- Holds two folding tools, a fork and an opener, open and shut in one handle, and is their stop.
- Datum: its 2.6 mm middle pin; x toward the fork, y toward the handle's back. The tools pivot at (35, -7.3) and (-35, -7.3).
- Both tangs have flats 4 mm from the pivot. Half open, the fork's heel reaches 5 mm and the opener's 4.5 mm.
- Open, their shoulders bear at x = ±38.8. The opener thrusts 385 N there, at y = -2.1.
- The shut opener lands at (-21.8, -4.2).
- A 3.8 mm stud head at (23, -4.85) must not slide toward +x while the fork is fully open or shut, but must pass when it is half open.
- The channel is 1.5 mm deep; the handle's edge is at y = 4.4 in the middle and 3.7 at the pivots.
- Washed often; 200,000 a year.

A single bar rocking on the middle pin can press on both tangs. I blank it from 1.5 mm 420 and harden it to about 48 HRC, where it yields near 1,340 MPa.

It is blanked in its free shape, with each arm turned in so that its end is preloaded by 0.5 mm. The arms taper outward from a boss round the pin to spread the bending; the fork's goes from about 3.9 to 2.8 mm deep.

The fork's end has an inner corner at x = 24.6. Seated, it overlaps the stud head by 0.35 mm; the fork's heel lifts it clear.

The opener's side has a landing for the shut tool. Behind it the arm is 2.8 mm deep, because the thrust acts 4.1 mm off its middle: 385 x 4.1 / 1.96 + 385 / 4.2 = 900 MPa. The preload bends it the other way, so the real figure is lower.

The model, in CadQuery:

```python
"""Fork spring."""

from math import atan, cos, degrees, sin
import cadquery as cq

LENGTH, WIDTH, END_R = 88, 19.5, 9
SCALE_T = 0.4
LINER_INSET = SCALE_T + 0.2
PIVOT_X, PIVOT_Y, ANCHOR_Y = 35, -2, 5.3
HOLE_D = 2.7
LOWER_T = 1.5
FLAT = 4
SHOULDER = 3.8
CORNER_R = 0.4
PRELOAD = 0.5  # of each end of a backspring; 0.1 of it takes up the play at the rivets
TIP_GROWTH = 0.1  # a spring's end moves out to the shoulder as its arm is bent
OPENER_KICK = (13.2, 3.1)
FACE = PIVOT_Y + FLAT
LANDING = PIVOT_Y + OPENER_KICK[1]
BAY_Y = 5.9  # the arm behind the opener's landing carries the thrust of its shoulder
ARM_ROOT = [(1, 2.3, 1.5), (3.8, 5.1, 8)]
UTENSIL_ARM = [(23.8, 6.3, 3.8), (24.6, FACE, CORNER_R)]  # this corner of the fork's spring catches the stud
BLADE_ARM = [(20, 6, 3.8), (20.8, FACE, CORNER_R)]
OPENER_ARM = [BLADE_ARM[0], (20.8, LANDING, CORNER_R), (23.6, LANDING + 0.1, CORNER_R), (24, BAY_Y, 2.6), (30.6, BAY_Y, 2.5), (31, FACE, CORNER_R)]


def plan(inset, thickness):
    """The handle's barrel outline, drawn in by inset."""
    centre, r = LENGTH / 2 - END_R, END_R - inset
    lean = 2 * atan((WIDTH / 2 - END_R) / centre)
    x, y = centre + r * sin(lean), r * cos(lean)
    return (
        cq.Workplane("XY")
        .moveTo(-x, y)
        .threePointArc((0, WIDTH / 2 - inset), (x, y))
        .threePointArc((centre + r, 0), (x, -y))
        .threePointArc((0, inset - WIDTH / 2), (-x, -y))
        .threePointArc((-centre - r, 0), (-x, y))
        .close()
        .extrude(thickness)
    )


def spring_arm(corners, thickness):
    """Drawn free, about its rivet: the end stands further in than the tang's flats let it."""
    corners, tip = ARM_ROOT + corners, PIVOT_X + SHOULDER - TIP_GROWTH
    points = [(-1, corners[0][1]), *[corner[:2] for corner in corners], (tip, FACE), (tip, WIDTH), (-1, WIDTH)]
    arm = (
        cq.Workplane("XY")
        .polyline(points)
        .close()
        .extrude(thickness)
        .intersect(plan(LINER_INSET, thickness))
    )
    for x, y, radius in corners:
        arm = arm.edges(cq.selectors.NearestToPointSelector((x, y, thickness / 2))).fillet(radius)
    arm = arm.edges("|Z").edges(">X").fillet(CORNER_R)
    half = cq.Workplane("XY").box(LENGTH, 2 * WIDTH, thickness, centered=(False, True, False))
    return (
        arm.translate((0, -ANCHOR_Y, 0))
        .rotate((0, 0, 0), (0, 0, 1), -degrees(PRELOAD / PIVOT_X))
        .intersect(half)
    )


tool_arm = OPENER_ARM
thickness = LOWER_T

spring = (
    spring_arm(UTENSIL_ARM, thickness)
    .union(spring_arm(tool_arm, thickness).mirror("YZ"))
    .cut(cq.Workplane("XY").circle(HOLE_D / 2).extrude(thickness))
)

result = spring
```
